A roll of film hangs above and in front of our sachet machine, between two arms. This post holds up the arm on the door side. We build 300 machines a year with one such post each.

Heights are from the floor, and depths from the cabinet's front face. The post stands against the cabinet's flat side, which has two 9 mm holes, 19 mm back, at heights of 596 and 696 mm. A stiffening angle backs the sheet there. The arm is a 25 mm square tube that rises forward at 50 degrees. Its axis meets the post's axis at a height of 917 mm, also 19 mm back. A side panel that is taken off for service starts 51.5 mm back and must stay free.

The full roll weighs 80 N and hangs nearer the other arm. This side carries 80 x 164.5 / 497 = 26.5 N, 292 mm in front of the post's axis. The stand is in view, gets wiped daily and mustn't rust.

Square tube lies flat against the cabinet and meets the arm edge to edge, so I use the arm's own section: 25 mm, 1.5 mm wall, in 304. It is sawn and drilled in a jig, with no bending.

The arm leans 40 degrees from the post, so the top is mitred at half of that, 20 degrees, and both cut faces match for welding. The foot is 16 mm below the lower bolt, which makes the post 337 mm long on its axis. Its back is 31.5 mm behind the front face, 20 mm clear of the side panel.

The roll puts 26.5 N x 292 mm = 7.7 N m into the post. That is about 8 MPa at the upper bolt, and a pair of 77 N forces on bolts 100 mm apart.

Tightened M8 bolts would crush the thin walls. The wall against the cabinet is therefore opened to 14.2 mm for a sleeve round each bolt, which stands on the outer wall, where the hole is only 9 mm.

The model, in build123d:

```python
"""Near stand post. Its mitred top is the origin; the far one is drilled for a print-mark eye."""

from build123d import *

X = Vector(1, 0, 0)
Y = Vector(0, 1, 0)
Z = Vector(0, 0, 1)
NEAR, FAR = -1, 1  # the door side and the other one
CUT = Mode.SUBTRACT
CLEAR = {3: 3.4, 4: 4.5, 5: 5.5, 6: 6.6, 8: 9, 10: 11}
STOUT = 1.5
STAND_TUBE = 25
STAND_FOOT = 580
STAND_KNEE = 917
STAND_RISE = 50
STAND_BOLT_ZS = (596, 696)
SLEEVE_D = 14
EYE_HOLE_ZS = (888, 904)


def place(at, way=Z, across=None):
    """A frame at a point, its z along way and its x along across."""
    return Location(Plane(at, x_dir=across or (Y if abs(way.X) > 0.99 else X), z_dir=way))


def places(points, way=Z, across=None):
    return [place(point, way, across) for point in points]


def drill(d, depth, points, way=Z):
    with Locations(*places(points, way)):
        Cylinder(d / 2, depth, align=(Align.CENTER, Align.CENTER, Align.MIN), mode=CUT)


def pad(length, width, height, radius=0, frame=Location(), mode=Mode.ADD, taper=0):
    """A rectangle with round corners, raised from a frame."""
    with BuildSketch(Plane(frame)) as outline:
        if 2 * radius >= min(length, width):
            SlotOverall(max(length, width), min(length, width), rotation=90 * (width > length))
        elif radius:
            RectangleRounded(length, width, radius)
        else:
            Rectangle(length, width)
    extrude(outline.sketch, height, dir=Plane(frame).z_dir, taper=taper, mode=mode)


def square_tube(size, wall, zs):
    pad(size, size, zs[1] - zs[0], wall + 0.5, Pos(0, 0, zs[0]))
    pad(size - 2 * wall, size - 2 * wall, zs[1] - zs[0], 0.5, Pos(0, 0, zs[0]), CUT)


STAND_MITRE = (90 - STAND_RISE) / 2
s = NEAR

bolts = [(0, -s * STAND_TUBE / 2, z - STAND_KNEE) for z in STAND_BOLT_ZS]
with BuildPart() as post:
    square_tube(STAND_TUBE, STOUT, (STAND_FOOT - STAND_KNEE, STAND_TUBE))
    split(bisect_by=Plane(Rot(0, STAND_MITRE, 0)), keep=Keep.BOTTOM)
    drill(CLEAR[8], STAND_TUBE, bolts, Y * s)
    drill(SLEEVE_D + 0.2, STOUT, bolts, Y * s)
    if s == FAR:
        drill(4, STOUT, [(0, -STAND_TUBE / 2, z - STAND_KNEE) for z in EYE_HOLE_ZS], Y)

result = post.part
```
